In a robot joint this hollow shaft links motor, gear and brake while an 18 mm cable tube stands inside it; with the rear face of the front bearing as zero and the gear side positive, the parts on it are a 25 x 37 x 7 bearing at 0 to 7 mm, a 25 mm seal lip between 8.5 and 12.5, a wave generator of 24 mm bore from 14.5 to 22, a 1.2 mm circlip, and a 22 mm seal lip between 25.7 and 29.7. Behind zero follow the motor's rotor of 28 mm bore, bonded from -4 to -18, a second such bearing from -22.5 to -29.5, and the 24 mm bores of brake hub and encoder ring down to -48.5; generator and brake hub are each keyed by a flat 11.4 mm from the axis. It turns at 3,000 rpm with up to 2 N m, 230 N of spring force holds it forward, and 800 are made a year.

Two seals rub on this shaft, at up to π × 25 mm × 50/s = 3.9 m/s, and two bearings sit on it. I turn it from 42CrMo4, harden it by induction under both seal lips, and grind the bearing seats and the seal journal. The lips need at least 45 HRC, 0.3 mm deep after grinding; the steel as delivered has about 30 HRC and would wear into grooves and leak.

The bore is 19 mm, which leaves 0.5 mm round the cable tube. The walls are thin, 1.5 mm at the nose, but strength is no concern: at the flat, 2 N m gives about 2 MPa of shear.

The diameters step down from the middle to both ends, so every part slides on from its own side. A 29.6 mm collar stops the rotor at the front. The wave generator and the brake hub each get a milled flat.

The nose is 22 mm across, so its 11 mm radius lies inside the 11.4 mm flat. The seal therefore runs on a surface that is round all the way, and the wave generator passes over it without touching. A groove behind the nose takes the circlip.

The model, in build123d:

```python
"""Medium rotor shaft. Its axis is Z, with the gear side up; the rear face of the front bearing, the brief's zero, lies at z = -3."""

from build123d import *

class Sizes:
    """A named list of sizes."""

    def __init__(self, **sizes):
        self.__dict__.update(sizes)


GLUE = 0.04               # radial bond line
LEAD_IN = 0.5
BEARING_W = 7
REAR_WALL = 9.5
SHIELD_T = 3
BRAKE_H = 12
CAP_T = 4
SPACER_H = 8
RING_T = 4
AIR_GAP = 0.4
CLIP_T = 1.2
SEAL_W, JOURNAL_L, JOURNAL_LEAD, SEAL_GAP = 4, 5.5, 1.5, 0.7      # the rotor shaft's nose, on which the front seal runs
BUS_SOCKETS = {"J1": (19.2, 0), "J2": (12.6, 0), "J7": (4.5, 16), "J8": (5, -16), "J9": (23.5, -8.2), "J10": (18, -8.2)}
BOARD = Sizes(name="Drive board", r=31, notch_r=28, pad=(9, 26), sockets={**BUS_SOCKETS, "J3": (-15.7, 0), "J4": (-24, 9.6), "J5": (-24, 0), "J6": (-25, -9.2)})


def module(**sizes):
    """A module's sizes, with the levels that follow from them."""
    m = Sizes(**sizes)
    m.spline_z = m.flange_t + SHIELD_T
    m.ring_z = m.spline_z + m.spline_t
    m.out_z = m.nose_z + 3
    m.cup_z = m.out_z - m.out_t
    m.cam_z, m.journal_z = m.flange_t + 5.5, m.ring_z + 3
    m.shaft_front, m.seal_z = m.journal_z + JOURNAL_L, m.journal_z + SEAL_GAP + SEAL_W
    m.bearing_z = m.flange_t - 2 - BEARING_W
    m.stator_front = m.bearing_z - 1
    m.stator_back = m.stator_front - m.stator_h
    m.floor_z = m.stator_back - 1.5
    m.back_z = m.floor_z - REAR_WALL
    m.brake_z = m.back_z - BRAKE_H
    m.shaft_back = m.brake_z - 0.5 - RING_T
    m.cap_floor = m.shaft_back - AIR_GAP
    m.cap_back = m.cap_floor - CAP_T
    m.tube_back, m.tube_front = m.cap_back - AIR_GAP - RING_T, m.out_z - 3
    m.board_z = m.cap_back - SPACER_H
    m.end_r, m.rotor_seat_r, m.front_seal_r = m.shaft_r - 0.5, m.shaft_r + 1.5, m.journal_r + 3
    m.case_r = m.pilot_r - 0.5
    m.hub_t = m.grip + m.out_screw
    m.brake_screw_r, m.cap_screw_r = m.brake_r - 5, m.case_r - 4.5
    return m


WIDE_TUBE = Sizes(r=9, bore=7.5, seat=8.5, bearing="6703", bearing_r=11.5, way=9.5)
MEDIUM = module(name="Medium", size=25, ratio=120, rated=75, peak=117, tilt=156, speed=120, amps=5, gauge=20, motor_nm=(0.9, 2), brake_nm=0.9, board=BOARD,
                flange_r=46, flange_t=6, bolt_r=42, screw=4, screw_l=35, pilot_r=37.5, spline_t=10, head_z=25, nose_z=37, nose_r=38, flex_r=32,
                out_r=31, out_t=11, out_bolt_r=24, out_screw=5, out_screw_l=16, grip=8, hub_r=35, dowel_r=18,
                brim=Sizes(z=5, r=58.8, steps=((42, -9.5),), skirt_r=47.5, screw=4, screw_l=30, seat=(53, -11), lean=25, dowel_r=39),
                stator_r=35, stator_h=20, rotor_r=21, lead_r=29, shaft_r=12.5, groove_r=11.45, flat_r=11.4, journal_r=11,
                bearing="6805", bearing_r=18.5, washer=(0.7, 230), seal_r=16, tube=WIDE_TUBE, brake_r=30,
                grams=Sizes(spline=230, outer=265, inner=220, cup=60, cam=165, stator=300, rotor=80, brake=165, disc=30))


def outline(points, plane=Plane.XZ):
    """A sketch through the points; a third number rounds that corner."""
    with BuildSketch(plane) as sketch:
        with BuildLine():
            Polyline(*[p[:2] for p in points], close=True)
        make_face()
        for p in points:
            if len(p) > 2:
                fillet(sketch.vertices().sort_by_distance((p[0], p[1], 0))[0], p[2])
    return sketch.sketch


def block(x0, x1, y0, y1, z0, z1):
    return Solid.make_box(x1 - x0, y1 - y0, z1 - z0, Plane((x0, y0, z0)))


def ring(inner, outer, z0, z1, edge=0):
    """The outline of a plain ring, with its outer edges broken."""
    if not edge:
        return [(inner, z0), (outer, z0), (outer, z1), (inner, z1)]
    return [(inner, z0), (outer - edge, z0), (outer, z0 + edge), (outer, z1 - edge), (outer - edge, z1), (inner, z1)]


def shaft_outline(m, stock=0):
    """From the front: seal journal, cam seat, seal and bearing seat (k5), collar, rotor seat, bearing seat, seat of the brake hub and the encoder ring.
    The journal lies inside the flat, so it is round all the way and the wave generator passes over it."""
    bore, seat, rotor, collar = m.tube.way, m.shaft_r + 0.005 + stock, m.rotor_seat_r - GLUE, m.rotor_seat_r + 0.8
    cam, journal = m.end_r + stock, m.journal_r + stock
    return [(bore, m.shaft_front), (m.journal_r - LEAD_IN, m.shaft_front), (journal, m.shaft_front - JOURNAL_LEAD * (1 + stock / LEAD_IN)), (journal, m.journal_z),
            (cam - 0.3, m.journal_z), (cam, m.journal_z - 0.5), (cam, m.cam_z), (seat - 0.2, m.cam_z), (seat, m.cam_z - 0.6),
            (seat, m.bearing_z), (rotor, m.bearing_z), (collar, m.bearing_z - 1), (collar, m.stator_front - 2.8), (collar - 0.2, m.stator_front - 3), (rotor, m.stator_front - 3),
            (rotor, m.floor_z + LEAD_IN), (rotor - LEAD_IN, m.floor_z), (seat, m.floor_z), (seat, m.back_z - 0.4), (seat - 0.2, m.back_z - 1), (m.end_r, m.back_z - 1),
            (m.end_r, m.shaft_back + 0.3), (m.end_r - 0.3, m.shaft_back), (bore, m.shaft_back)]


def clip_groove(m):
    """The flanks of the groove for a DIN 471 circlip."""
    return m.ring_z, m.ring_z + CLIP_T + 0.1


m = MEDIUM

with BuildPart() as shaft:
    revolve(outline(shaft_outline(m)), Axis.Z)
    revolve(outline(ring(m.groove_r, m.shaft_r, *clip_groove(m))), Axis.Z, mode=Mode.SUBTRACT)
    add([block(m.flat_r, 20, -10, 10, m.cam_z, 50), block(m.flat_r, 20, -10, 10, m.shaft_back, m.back_z - 1)], mode=Mode.SUBTRACT)

result = shaft.part
```
